A clay target thrower has its operator sitting astride a square steel beam. This part carries the moulded seat on the beam; each thrower has two, one behind the other.

- Beam: 50.8 mm square steel tube with 4 mm corner radii, running fore and aft. The datum is the centreline of its top face.
- Seat: its underside lies 4.76 mm above the beam, level with a pad that also supports it. It has two fixing points for 4.8 mm screws on each part, 85 mm to either side of the centreline. The screws come from below.
- Load: the operator's 1,200 N, shared by four fixing points, so 300 N at each.
- Used outdoors in rain.
- 4,000 a year.

The seat's height settles the thickness: 4.76 mm plate, laid flat on the beam and welded to it. What remains open is the width. Each end stands out 64 mm from the beam's flat top to the screw. At 32 mm wide the section modulus is 121 mm³, so 300 N × 64 mm gives 159 MPa, against a yield of 235 for S235. That leaves a margin without folding the edges.

The strap is 190 mm long, which leaves 10 mm from each hole's centre to the end. The holes are 5.5 mm, so the 4.8 mm screws pass freely and can follow a moulded seat that has shrunk a little more or less than planned. The outline is laser cut with 3 mm corners, tumbled, welded on and powder coated with the beam.

CAD program (FreeCAD, mm):

```python
"""Seat strap."""

import FreeCAD as App
import Part
from FreeCAD import Vector

PLATE = 4.76
CLEAR = {5: 5.5, 6: 6.6, 8: 9, 10: 11, 12: 13}  # clearance holes
STRAP_L, STRAP_W = 190, 32
CORNER = 3
BOSS_X = 85

strap = Part.makeBox(STRAP_L, STRAP_W, PLATE, Vector(-STRAP_L / 2, -STRAP_W / 2, 0))
upright = [
    e for e in strap.Edges
    if abs(e.Vertexes[0].Z - e.Vertexes[-1].Z) > PLATE / 2
]
strap = strap.makeFillet(CORNER, upright)

holes = [
    Part.makeCylinder(CLEAR[5] / 2, PLATE, Vector(x, 0, 0))
    for x in (-BOSS_X, BOSS_X)
]

result = strap.cut(holes)
Part.show(result)
```
